This rod carries the force of a small electric press out of its cylinder to a load cell. Measure from its upper end, which butts on a ball nut's nose 21 mm inside a piston; the piston's M18 × 1 thread covers its lower 17.8 mm. A 12 mm ball screw enters the rod from above by up to 119 mm, with a 12.7 mm plastic guide on its tip. The rod slides in a bronze bush of about 18.005 mm bore. Its lower end takes an M14 × 1 stud 14 mm deep, locked by a nut. At full retraction the cylinder's lower face is 157 mm from the upper end, and a 25 mm finger gap must remain between it and that nut. Load is 260 N at most, either way; food splashes reach the exposed part. Annual need: 200.

The finger gap needs at least 157 + 25 = 182 mm, so the rod is 184 mm long. It must be hollow for the screw and resist wet food, so I start from thick 304 stainless tube, which saves deep drilling. It is reamed, turned, threaded and ground.

The bore is 13 mm, giving the tip guide 0.3 mm of play. The outside is ground to 17.97 mm, about 0.035 mm under the bush. The thinnest section is the end of the upper nose, 16.6 mm outside and 14 mm inside at the bore's chamfer: about 62 mm², so 260 N makes 4 N/mm². Straightness and fit set the sizes, not strength.

That nose is 3.5 mm long and smaller than the thread's core, so it leads the rod straight into the piston. The lower end is threaded M14 × 1 for 16 mm, which leaves 2 mm beyond the stud. Two flats, 17 mm across and 6.5 long, hold the rod while threads are tightened.

CAD program (FreeCAD, mm):

```python
"""Rod, standing on its lower end at z = 0; the upper end, from which the brief measures, is at z = 184."""

import FreeCAD as App
import Part
from FreeCAD import Vector

LEAD_IN = 0.5
ROD_D, ROD_PLAY, ROD_BORE, ROD_THREAD = 18, 0.03, 13, 21.5
ROD_L = 184  # at full retraction the nut on the stud stays 27 under the cylinder's lower face, where a finger needs 25 (ISO 13854)
ROD_FLATS, ROD_FLAT_L, ROD_TAP = 17, 6.5, 16
ROD_NOSE_D, ROD_NOSE_L = 16.6, 3.5  # leads the rod into the piston's thread
END_D = 14


def half_section(*points):
    """The section of a turned piece from (diameter, z) pairs."""
    corners = [Vector(0, d / 2, z) for d, z in points]
    return Part.Face(Part.makePolygon(corners + corners[:1]))


ground, edge = ROD_D - ROD_PLAY, (ROD_D - ROD_NOSE_D) / 2
section = half_section((END_D, 0), (ROD_D - 2 * LEAD_IN, 0), (ground, LEAD_IN), (ground, ROD_L - ROD_THREAD), (ROD_D, ROD_L - ROD_THREAD), (ROD_D, ROD_L - ROD_NOSE_L - edge),
                       (ROD_NOSE_D, ROD_L - ROD_NOSE_L), (ROD_NOSE_D, ROD_L), (ROD_BORE + 2 * LEAD_IN, ROD_L), (ROD_BORE, ROD_L - LEAD_IN), (ROD_BORE, ROD_TAP), (END_D, ROD_TAP))
rod = section.revolve(Vector(0, 0, 0), Vector(0, 0, 1), 360)
flats = [Part.makeBox(ROD_D, ROD_D, ROD_FLAT_L, Vector(-ROD_D / 2, y, 0))
         for y in (ROD_FLATS / 2, -ROD_FLATS / 2 - ROD_D)]
rod = rod.cut(flats)

result = rod
Part.show(result)
```
